Eight contacts of this kind connect a plug-in relay to its socket, each carrying up to 17 A in a dry cabinet. Taking the underside of the relay's 2.8 mm thick moulded plug as datum, each is held in a 2.48 mm hole that opens to 3.3 mm in a 90° countersink at the top; below, it must measure 2.36 ± 0.08 mm, a spring clip grips it 5.2 mm down, and 14.7 mm is free. The socket's top lies 1.2 mm below the datum, with a 2.7 mm hole and a 3.7 mm, 90° funnel, on which the relay must come to rest; pulling it out loads each contact with up to 65 / 8 = 8.1 N; a 1.4 mm copper wire from inside the relay has to be connected to it, and 800,000 are needed a year.

A tube suits this contact better than a solid pin: the copper wire can run down through it and be soldered at the tip, and the wall can be formed in the plug to hold it. Stock brass tube of 2.38 mm lies within 2.28 to 2.44 mm. It is sawn to length, its tip is closed in, and it is nickel-plated.

In the plug it is beaded to 3.2 mm below and flared to 3.3 mm above. Neither passes the 2.48 mm hole, so push and pull both go into the plug. The bead's lower side is a 45° cone that seats in the socket's funnel.

The 0.3 mm wall gives π × 2.08 × 0.3 = 2.0 mm², or 8.7 A/mm² at 17 A. The flare's 2.9 mm mouth guides the wire in. At the tip the bore narrows to 1.5 mm, which leaves 0.05 mm round the wire for solder. The pin reaches 10.5 mm down, and its rounded tip enters the clip easily.

The part in OpenSCAD (millimetres):

```openscad
// Pin. A tube, beaded under the plug, flared above it to a funnel for the copper wire, and closed in at its tip.

$fn = 96;

PIN_D = 2.38;
PIN_L = 10.5;
PIN_WALL = 0.3;
TIP_BORE = 1.5;
TIP_L = 0.8;
BEAD_D = 3.2;
BEAD_H = 1.2;
FLARE_D = 3.3;
PIN_FUNNEL = 3.7;
PLUG_T = 2.8;

tube = PIN_D / 2;
bead = BEAD_D / 2;
flare = FLARE_D / 2;
bore = PIN_D / 2 - PIN_WALL;

seat = -BEAD_H - (PIN_FUNNEL - BEAD_D) / 2;
lip = PIN_WALL / sqrt(2);
slant = PIN_WALL * tan(22.5);
neck = seat - bead + tube;
throat = PLUG_T - flare + tube;

// A quarter circle about (x, y), counterclockwise from the angle start.
function arc(x, y, radius, start) =
    let (steps = $fn / 4)
    [for (i = [0 : steps])
        let (a = start + 90 * i / steps)
        [x + radius * cos(a), y + radius * sin(a)]];

outside = concat(
    arc(tube - 0.4, -PIN_L + 0.4, 0.4, -90),
    [[tube, neck], [bead, seat]],
    arc(bead - 0.2, -0.2, 0.2, 0),
    [[tube, 0], [tube, throat], [flare, PLUG_T]]
);

inside = [
    [flare - lip, PLUG_T + lip],
    [bore, throat + slant],
    [bore, -PIN_WALL],
    [bead - PIN_WALL, -PIN_WALL],
    [bead - PIN_WALL, seat + slant],
    [bore, neck + slant],
    [bore, 2 * TIP_L - PIN_L],
    [TIP_BORE / 2, TIP_L - PIN_L],
    [TIP_BORE / 2, -PIN_L]
];

// A round piece from its half section (radius, z).
module turned(corners) {
    rotate_extrude()
        polygon(corners);
}

turned(concat(outside, inside));
```
